This frame locates current bars over six battery cells, carries sense wires and is screwed to the housing. Datum: stack centre, ledge z 0; mm.
- Stack 195 × 148, pitch 32.5, swelling 1.8 lengthwise.
- Pads 28 wide over each cell, both sides, tops z 9, y 23–73, bare above; they move 1 along x, 0.6 vertically. Inner ends drop at 35° to z 7.4, slots 2.7 wide at y ±15.5.
- Bar loops under alternate gaps: 3.6 open, floor z 4.2.
- End tabs: x ±81.25, 28 wide, out to y 91.5; M6 bolts at y 85.5.
- Base below: z 9.6 to y 9, 6.2 to 30.5, 4.2 to 43; 2.7 holes under the slots; 2.0 holes, top z 5, at (±32.5, −66), (0, 66), (±65, 66); necks 36 wide at x ±80.
- At +x: gas below z 5, 61 wide; twelve 1 mm wires above; 1.4 leads at y −37, −41.
- M2 screws; UL 94 V-0; 100,000 yearly.

The frame must insulate, locate and leave every pad open to a welding head. At 100,000 a year I mould it in PBT-GF30 V0, with 1.6 mm main walls and 1 degree of draft on most faces.

A skirt surrounds the stack; its end walls are cut back to 198 mm, 1.5 mm clear at each end. A floor strip covers the bars' inner ends, with its edges bevelled at 35° to match them. Pegs of 2.5 mm pass through the slots and the base, and eight are staked. Five outer pegs end in a 2.4 mm step that melts into the base's 2.0 mm holes.

Ribs between the pads have eaves at z = 9.6, which leaves the 0.6 mm of lift. Barriers 1.2 mm thick hang below them, between two bars or into a bar's loop. The wires lie on a hollow ridge and are nipped under two hooks with a 0.9 mm gap. Six lugs have 2.6 mm holes; those on the tab side sit at x = 0 and ±55, clear of the necks.

The part in CadQuery (millimetres):

```python
"""Tray, drawn as joined to the base: eight pegs staked, five welded.

As moulded, each staked peg has no head but a tail below z 5, 3.6 long and tapering from 2.5 to 1.8;
the five outer pegs' steps are 2.4 across, not 2.0, and have no bead.
"""

import cadquery as cq
from math import cos, radians, sin, tan

CELLS, PITCH = 6, 32.5  # 26.5 thick, each in a cooling frame
POLE_H = 7
FLOAT = 0.6  # room for a pad to follow a pole 0.5 high or low
TRAVEL = 1  # room for every bar along the stack: swelling of 0.3 a cell moves the end poles 0.75
CELL_X = [(i - (CELLS - 1) / 2) * PITCH for i in range(CELLS)]
RIB_X = [x + PITCH / 2 for x in CELL_X[:-1]]
NEAR, FAR = -1, 1
LINK_X = {NEAR: RIB_X[::2], FAR: RIB_X[1::2]}  # pads are paired under every second rib
TERMINAL_X = [CELL_X[0], CELL_X[-1]]  # minus and plus, in the far row
LENGTH, WIDTH, HEIGHT, CORNER_R = 196, 150, 17, 1
WALL, DRAFT, PLAY, LAND = 1.6, 1, 0.3, 0.5
LEAN = tan(radians(DRAFT))
FLARE, SKIRT_Z, FLARE_Z = 2, 4, 7.5
FLOOR_Z, FLOOR_Y = 9, 21
UNDER_Z, WAIST = FLOOR_Z - WALL, -WALL - (HEIGHT - FLOOR_Z) * LEAN
RIDGE_W, RIDGE_H, RIDGE_ANGLE = 23.6, 2.5, 60
RIDGE_Z = FLOOR_Z + RIDGE_H
HOLLOW_W = RIDGE_W - 2 * WALL * tan(radians(RIDGE_ANGLE / 2))
EXIT_W, EXIT_ANGLE = 32, 52
RIB_W, RIB_H, RIB_TAPER, RIB_Y = 3.5, 3, 30, 19.5
BARRIER_T, BARRIER_Z = 1.2, 5
BAY_L = 198  # round a stack of 195, with its tolerance and swelling
CHEEK_X, CHEEK_L, CHEEK_H = 10, 12, 6
HOOK_X, HOOK_L, HOOK_Y, HOOK_GAP, HOOK_MOUTH = 95.5, 4, 7.8, 0.9, 1.4
LUG_X = {NEAR: (-80, 0, 80), FAR: (-55, 0, 55)}  # the far lugs clear the power tabs
LUG_Y, LUG_FLANK, LUG_ANGLE, LUG_R, LUG_T = 79.4, 9, 70, 2.4, 2
LUG_HOLE = 2.6  # ISO 273 coarse for the module's M2 screws, on ISO 7092 washers, locked at 0.1 N m
PEG_D = 2.5
PEG_TIP = 1.8
PEG_Y = 15.5
HEAD_D = 4.6
HEAD_H = 1
STAKE_X = [CELL_X[n] for n in (0, 2, 3, 5)]  # in both rows, so that every bar has a stake
POINT_D, POINT_L, BEAD_D, BEAD_H = 1.2, 1, 3, 0.35  # an outer peg's point and bead of melt
T = 1.2
PAD_W = 28
PAD_OUT = 72.8
PAD_Z = FLOOR_Z - T
EAR_Y, EAR_ANGLE = 11.5, 35  # the ear steps down under the floor
TAB_OUT = 91.5
BASE_T, LID_Z = 1.2, PAD_Z - POLE_H
BASE_Z = LID_Z + FLOAT
SEAL_H = 3
SHELF_Z = UNDER_Z - T
STEP_Z = SEAL_H + BASE_T
SHELF_Y = 30.5
STEP_Y = 43
BOSS_Y = 66
BOSS_HOLE = 2
NECK_X = 80
NECK_W = 36
LEADS_D = 1.4
LEADS_SLOT = 1.3
NTC_AT = {"Link-3": (CELL_X[4], -37), "Link-2": (CELL_X[2], -41)}  # an end link and a middle one
LEADS_Z = STEP_Z + LEADS_D

PEG_AT = [(x, row * PEG_Y) for row in (NEAR, FAR) for x in CELL_X]
LUG_AT = [(x, row * LUG_Y) for row in LUG_X for x in LUG_X[row]]
BOSS_AT = [(x, row * BOSS_Y) for row in LINK_X for x in LINK_X[-row]]


def outline(z, out):
    """The tray's plan at height z, standing out from the top of the rim."""
    plan = cq.Sketch().rect(LENGTH + 2 * out, WIDTH + 2 * out)
    plan = plan.vertices().fillet(max(CORNER_R + out, CORNER_R / 2))
    return plan.moved(cq.Location((0, 0, z)))


def hull():
    """Skirt, flare and rim as one solid."""
    levels = [(0, FLARE), (SKIRT_Z, FLARE - SKIRT_Z * LEAN), (FLARE_Z, (HEIGHT - FLARE_Z) * LEAN), (HEIGHT, 0)]
    return cq.Workplane("XY").placeSketch(*[outline(*level) for level in levels]).loft(ruled=True)


def room():
    """The inside of skirt, flare and rim."""
    levels = [(0, FLARE - WALL), (SKIRT_Z, FLARE - WALL - SKIRT_Z * LEAN), (PAD_Z - FLOAT, WAIST), (FLOOR_Z, WAIST), (HEIGHT, -WALL)]
    return cq.Workplane("XY").placeSketch(*[outline(*level) for level in levels]).loft(ruled=True)


def trapezoid(width, height, angle=90 - DRAFT, at=(0,)):
    """Trapezoids of the given base width, standing on the sketch's x axis."""
    return cq.Sketch().push([(x, height / 2) for x in at]).trapezoid(width, height, angle).reset()


tray = hull().cut(room())

# Rebate in the end walls for the swelling stack
bay = cq.Sketch().rect(BAY_L, WIDTH).vertices().fillet(CORNER_R)
tray = tray.cut(cq.Workplane("XY").placeSketch(bay).extrude(BASE_Z, taper=DRAFT))

# Wire exit
tray = tray.cut(
    cq.Workplane("YZ", origin=(0, 0, FLOOR_Z))
    .placeSketch(trapezoid(EXIT_W, HEIGHT, 180 - EXIT_ANGLE))
    .extrude(LENGTH)
)

# Floor strip, bevelled underneath for the ears, and the ridge that carries the wires
half = [
    (FLOOR_Y - (WALL - LAND) / tan(radians(EAR_ANGLE)), UNDER_Z),
    (FLOOR_Y, FLOOR_Z - LAND),
    (FLOOR_Y, FLOOR_Z),
    (RIDGE_W / 2, FLOOR_Z),
    (RIDGE_W / 2 - RIDGE_H / tan(radians(RIDGE_ANGLE)), RIDGE_Z),
]
tray = tray.union(
    cq.Workplane("YZ", origin=(-LENGTH, 0, 0))
    .polyline(half + [(-y, z) for y, z in reversed(half)])
    .close()
    .extrude(2 * LENGTH)
)

# Roof-shaped ribs between the pads
tray = tray.union(
    cq.Workplane("XY", origin=(0, 0, FLOOR_Z + FLOAT))
    .rarray(PITCH, WIDTH / 2 + 2 * RIB_Y, len(RIB_X), 2)
    .rect(RIB_W, WIDTH / 2)
    .extrude(RIB_H - FLOAT, taper=RIB_TAPER)
)

# Each stands on a narrow web, so that a pad on a high pole slides under its eave
for width, end in ((RIB_W, FLOOR_Y), (BARRIER_T, RIB_Y + WIDTH / 2)):
    tray = tray.union(
        cq.Workplane("XY", origin=(0, 0, FLOOR_Z))
        .rarray(PITCH, RIB_Y + end, len(RIB_X), 2)
        .rect(width, end - RIB_Y)
        .extrude(FLOAT)
    )

# A barrier under each rib follows the base's steps; it parts two bars, or reaches into a wave
step = SHELF_Y + 2 * BASE_T
for start, end, foot in ((EAR_Y, WIDTH / 2, SHELF_Z + PLAY), (step, WIDTH / 2, BARRIER_Z), (step, STEP_Y, STEP_Z)):
    tray = tray.union(
        cq.Workplane("XY", origin=(0, 0, FLOOR_Z))
        .rarray(PITCH, start + end, len(RIB_X), 2)
        .rect(BARRIER_T, end - start)
        .extrude(foot - FLOOR_Z, taper=DRAFT)
    )
tray = tray.intersect(hull())

# The ridge is hollow
hollow = trapezoid(HOLLOW_W, RIDGE_H, RIDGE_ANGLE).vertices(">Y").fillet(WALL / 2)
tray = tray.cut(
    cq.Workplane("YZ", origin=(-LENGTH / 2 - WAIST, 0, UNDER_Z))
    .placeSketch(hollow)
    .extrude(LENGTH + 2 * WAIST)
)

# Gas outlet, below the plugs, and slots that nip the thermistors' leads
outlet = trapezoid(2 * SHELF_Y, SHELF_Z - BASE_T)
slots = trapezoid(LEADS_SLOT + 2 * LEADS_Z * LEAN, SHELF_Z, at=[y for x, y in NTC_AT.values()])
for opening in (outlet, slots):
    tray = tray.cut(cq.Workplane("YZ", origin=(-RIB_W, 0, 0)).placeSketch(opening).extrude(LENGTH))

# Strain relief: the wires are slid under two low hooks, which nip them against the ridge
hook_end = HOOK_Y + 1.5 * WALL
tray = tray.union(
    cq.Workplane("XY", origin=(HOOK_X, 0, RIDGE_Z))
    .rarray(HOOK_L, hook_end + HOOK_MOUTH / 2, 1, 2)
    .rect(HOOK_L, hook_end - HOOK_MOUTH / 2)
    .extrude(HOOK_GAP + WALL, taper=DRAFT)
)
tray = tray.cut(
    cq.Workplane("XY", origin=(0, 0, RIDGE_Z))
    .box(LENGTH, 2 * HOOK_Y, HOOK_GAP, centered=(False, True, False))
)

# Notches for the power tabs and their seats' necks, and cheeks that hold each tab down and shroud its bolt
tabs = trapezoid(PAD_W + 2 * (TRAVEL + PLAY), FLOOR_Z + FLOAT, at=TERMINAL_X)
necks = trapezoid(NECK_W + 2 * PLAY, STEP_Z, at=(-NECK_X, NECK_X))
for notch in (tabs, necks):
    tray = tray.cut(cq.Workplane("XZ", origin=(0, PAD_OUT, 0)).placeSketch(notch).extrude(PAD_OUT - TAB_OUT))
for x in [x + side * CHEEK_X for x in TERMINAL_X for side in (-1, 1)]:
    tray = tray.union(
        cq.Workplane("YZ", origin=(x - WALL / 2, WIDTH / 2, FLOOR_Z + FLOAT))
        .polyline([(0, 0), (CHEEK_L, 0), (CHEEK_L, BASE_T), (0, CHEEK_H)])
        .close()
        .extrude(WALL)
    )

# Fixing lugs
lug_half = radians(LUG_ANGLE / 2)
lug_tip = LUG_R / sin(lug_half)
lug_root = lug_tip - LUG_FLANK * cos(lug_half)
lug_w = LUG_FLANK * sin(lug_half)
lug_plan = (
    cq.Sketch()
    .polygon([(-lug_w, lug_root), (lug_w, lug_root), (0, lug_tip), (-lug_w, lug_root)])
    .vertices(">Y")
    .fillet(LUG_R)
)
lug = cq.Workplane("XY").placeSketch(lug_plan).extrude(LUG_T, taper=DRAFT)
for row, angle in ((NEAR, 180), (FAR, 0)):
    for x in LUG_X[row]:
        tray = tray.union(lug.rotate((0, 0, 0), (0, 0, 1), angle).translate((x, row * LUG_Y, 0)))
tray = tray.cut(cq.Workplane("XY").pushPoints(LUG_AT).circle(LUG_HOLE / 2).extrude(LUG_T))

# Pegs under the ribs that no link crosses are welded into the base's bosses
tray = tray.union(
    cq.Workplane("XY", origin=(0, 0, FLOOR_Z + FLOAT))
    .pushPoints(BOSS_AT)
    .circle(PEG_D / 2)
    .extrude(BARRIER_Z - FLOOR_Z - FLOAT, taper=DRAFT / 2)
)

# Shear joint: the point finds the hole, and the step behind it melts into the hole's wall
joint_z = BARRIER_Z - BASE_T
joint = cq.Workplane("XY", origin=(0, 0, joint_z)).pushPoints(BOSS_AT)
tray = tray.union(joint.circle(BOSS_HOLE / 2).extrude(BASE_T))
tray = tray.union(
    cq.Workplane("XY", origin=(0, 0, joint_z)).pushPoints(BOSS_AT).circle(BEAD_D / 2).extrude(-BEAD_H)
)
for x, y in BOSS_AT:
    tray = tray.union(
        cq.Solid.makeCone(POINT_D / 2, PEG_TIP / 2, POINT_L, cq.Vector(x, y, joint_z - POINT_L))
    )

# A peg passes through every ear and the base; some are staked
tray = tray.union(
    cq.Workplane("XY", origin=(0, 0, UNDER_Z)).pushPoints(PEG_AT).circle(PEG_D / 2).extrude(-T - BASE_T)
)
for x, y in [(x, row * PEG_Y) for row in (NEAR, FAR) for x in STAKE_X]:
    tray = tray.union(
        cq.Solid.makeCone((HEAD_D - HEAD_H) / 2, HEAD_D / 2, HEAD_H, cq.Vector(x, y, SHELF_Z - BASE_T - HEAD_H))
    )

result = tray
```
